The lowest joint of a robot arm must be fixed to a steel plate. Heights are from the plate, x and y from the joint's axis.

1. The plate has M12 threads at (±78, ±78) and two 8 mm dowels at (0, ±85), 10 mm proud.
2. The joint's flange stands on its end face, 74 mm up: a spigot Ø146 × 15, then a collar Ø160. Twelve M8 threads open downward on Ø130, the first 15° from x. A 6 mm key at (67, 0) stands 7 mm out.
3. The joint's housing turns from 105 mm up and hides the flange from above.
4. Cables come down the middle and leave toward +x, 42 mm up, through a 24 mm hole. A second such exit toward +y has a cover with four M3 screws, at x ±38, two 15 mm up and two 52 mm up.
5. A cable box hangs on a face at x 95 by M5 screws at y ±55, 13 mm up.
6. Peak load is 750 N m, turning or tilting.
7. 360 a year.

The housing above hides the flange, so its screws must come from below. That settles the shape: a hollow neck with a web inside.

The web is 16 mm thick with its top 74 mm up. A Ø146 bore above it centres the spigot. The Ø148 hollow below has room for the M8 heads. At 16 kN each, twelve screws hold 12 × 16 × 0.15 × 65 = 1870 N m by friction, so the key needs only a loose 6.3 mm hole.

A356, sand-cast round one core, gives the hollow and the web in one piece; milling them from solid would waste most of the block. The neck is Ø174 with a 13 mm wall and sees less than 5 MPa, or about 10 MPa at the edges of its two cable holes, which A356 bears easily.

The flange is 190 mm square and 25 mm thick, which puts the M12 heads outside the neck, in reach of a key. One plate dowel enters a round hole and the other a slot, so their spacing needn't match exactly.

The part in CadQuery (millimetres):

```python
"""Foot."""

import math
import cadquery as cq

SHOULDER_Z = 1305  # J2 above the floor
JOINT_GAP = 1  # between a housing and its output flange
DOWEL_PLAY = 0.03  # in the piece that slips over a dowel
LARGE = dict(r=87, out=100, branch_r=80, collar=16, socket_r=73, spigot=15, screws=12)
LARGE["face"] = -LARGE["out"] - LARGE["collar"]  # the output flange's shoulder, on which the next piece stops
FOOT_SIDE, FOOT_T, FOOT_CORNER = 190, 25, 10
FOOT_BOLT, FOOT_DOWEL = 78, 85  # 4 x M12 on a circle of 220
FOOT_HOLLOW_R, FOOT_WINDOW_Z, FOOT_WEB_R, FOOT_WEB_T = 74, 42, 52, 16
FOOT_COVER_W, FOOT_COVER_Z, FOOT_COVER_T, FOOT_COVER_EDGE = 88, (9, 58), 3, 6  # on the +y side, over the cables' second window
BASE_CIRCLE = 65
BASE_M = 8
BASE_DOWEL_R = 67
BASE_DOWEL, BASE_DOWEL_PLAY = (6, 14), 0.3  # only keys J1's flange to the foot, which centres it by its spigot
FOOT_SLOT, FOOT_DOWEL_DEPTH = 10, 11  # the second dowel stands in a slot, so that the two needn't agree on their distance
MOUNT_Z = 1100
JBOX_Z = 1097
JBOX_SCREW_Y = 55
JBOX_SCREW_Z = 16
PITCH = {3: 0.5, 5: 0.8}
TAP_DRILL = {3: 2.5, 5: 4.2}
CLEARANCE = {8: 9, 12: 13.5}
UP, DOWN = (0, 0, 1), (0, 0, -1)


def revolved(points):
    """A round piece from half its section, as (radius, z)."""
    return cq.Workplane("XZ").polyline(points).close().revolve(360, (0, 0, 0), (0, 1, 0))


def hole(at, along, d, depth, thread=()):
    """A drilled hole with its point. The depth is that of the full diameter."""
    r = d / 2
    wall = [*thread, (r, thread[-1][1])] if thread else [(r, 0)]
    tool = revolved([(0, 0), *wall, (r, depth), (0, depth + r / math.tan(math.radians(59)))])
    return cq.Workplane(obj=tool.val().moved(cq.Plane(at, normal=along).location))


def tapped(at, along, m, length):
    """A thread of that length, drilled three pitches deeper."""
    return hole(at, along, TAP_DRILL[m], length + 3 * PITCH[m], [(m / 2, 0), (m / 2, length)])


FOOT_H = SHOULDER_Z - LARGE["out"] - JOINT_GAP - MOUNT_Z
FOOT_SEAT = SHOULDER_Z + LARGE["face"] - LARGE["spigot"] - MOUNT_Z
FOOT_WEB_Z = FOOT_SEAT - FOOT_WEB_T


def foot_bore():
    """From the top: room for the flange's collar, the pilot for its spigot, and the web that it stands on"""
    branch_r, socket_r, step = LARGE["branch_r"], LARGE["socket_r"], FOOT_SEAT + LARGE["spigot"] - 0.5
    return [
        (branch_r + 1, FOOT_H),
        (branch_r + 0.5, FOOT_H - 0.5),
        (branch_r + 0.5, step),
        (socket_r + 0.5, step),
        (socket_r, step - 0.5),
        (socket_r, FOOT_SEAT),
        (FOOT_WEB_R, FOOT_SEAT),
    ]


def foot_hollow():
    """From the sole up to the web"""
    return [(FOOT_HOLLOW_R, 0), (FOOT_HOLLOW_R, FOOT_WEB_Z - 2), (FOOT_HOLLOW_R - 2, FOOT_WEB_Z), (FOOT_WEB_R, FOOT_WEB_Z)]


FOOT_DOWEL_D = 8 + DOWEL_PLAY
FOOT_COVER_Y, FOOT_COVER_X = FOOT_SIDE / 2 + FOOT_COVER_T, FOOT_COVER_W / 2 - FOOT_COVER_EDGE
FOOT_COVER_SCREWS = (
    (10, FOOT_COVER_Z[0] + FOOT_COVER_EDGE, FOOT_SIDE / 2),
    (25, FOOT_COVER_Z[1] - FOOT_COVER_EDGE, math.sqrt(LARGE["r"] ** 2 - (FOOT_COVER_X - 1.5) ** 2)),
)


def foot_holes():
    r = LARGE["r"]
    window = r - FOOT_HOLLOW_R + 2
    holes = [
        cq.Workplane("XY").rect(2 * FOOT_BOLT, 2 * FOOT_BOLT, forConstruction=True).vertices().circle(CLEARANCE[12] / 2).extrude(FOOT_T),
        hole((0, FOOT_DOWEL, 0), UP, FOOT_DOWEL_D, FOOT_DOWEL_DEPTH + 1),
        cq.Workplane("XY", origin=(0, 0, FOOT_SEAT))
        .polarArray(BASE_CIRCLE, 180 / LARGE["screws"], 360, LARGE["screws"])
        .circle(CLEARANCE[BASE_M] / 2)
        .extrude(-FOOT_WEB_T),
        hole((BASE_DOWEL_R, 0, FOOT_SEAT), DOWN, BASE_DOWEL[0] + BASE_DOWEL_PLAY, BASE_DOWEL[1] / 2 + 1),
        cq.Workplane("YZ", origin=(r, 0, FOOT_WINDOW_Z)).circle(12).extrude(-window),
        cq.Workplane("XZ", origin=(0, r, FOOT_WINDOW_Z)).circle(12).extrude(window),
    ]
    holes += [
        tapped((side * FOOT_COVER_X, y, z), (0, -1, 0), 3, math.ceil(y - FOOT_COVER_Y + length + 2))
        for length, z, y in FOOT_COVER_SCREWS
        for side in (1, -1)
    ]
    return holes + [
        tapped((FOOT_SIDE / 2, y, JBOX_Z + JBOX_SCREW_Z - MOUNT_Z), (-1, 0, 0), 5, 12)
        for y in (JBOX_SCREW_Y, -JBOX_SCREW_Y)
    ]


def make_foot():
    piece = (
        cq.Workplane("XY")
        .box(FOOT_SIDE, FOOT_SIDE, FOOT_T, centered=(True, True, False))
        .edges("|Z")
        .fillet(FOOT_CORNER)
    )
    barrel = (
        cq.Workplane("XY", origin=(0, 0, FOOT_T))
        .circle(LARGE["r"])
        .extrude(FOOT_H - FOOT_T)
        .faces(">Z")
        .edges()
        .chamfer(0.5)
    )
    slot = (
        cq.Workplane("XY")
        .center(0, -FOOT_DOWEL)
        .slot2D(FOOT_SLOT, FOOT_DOWEL_D, 90)
        .extrude(FOOT_DOWEL_DEPTH)
    )
    piece = (
        piece.union(barrel)
        .cut(revolved([(0, FOOT_H), *foot_bore(), *foot_hollow()[::-1], (0, 0)]))
        .cut(slot)
    )
    for tool in foot_holes():
        piece = piece.cut(tool)
    return piece


result = make_foot()
```
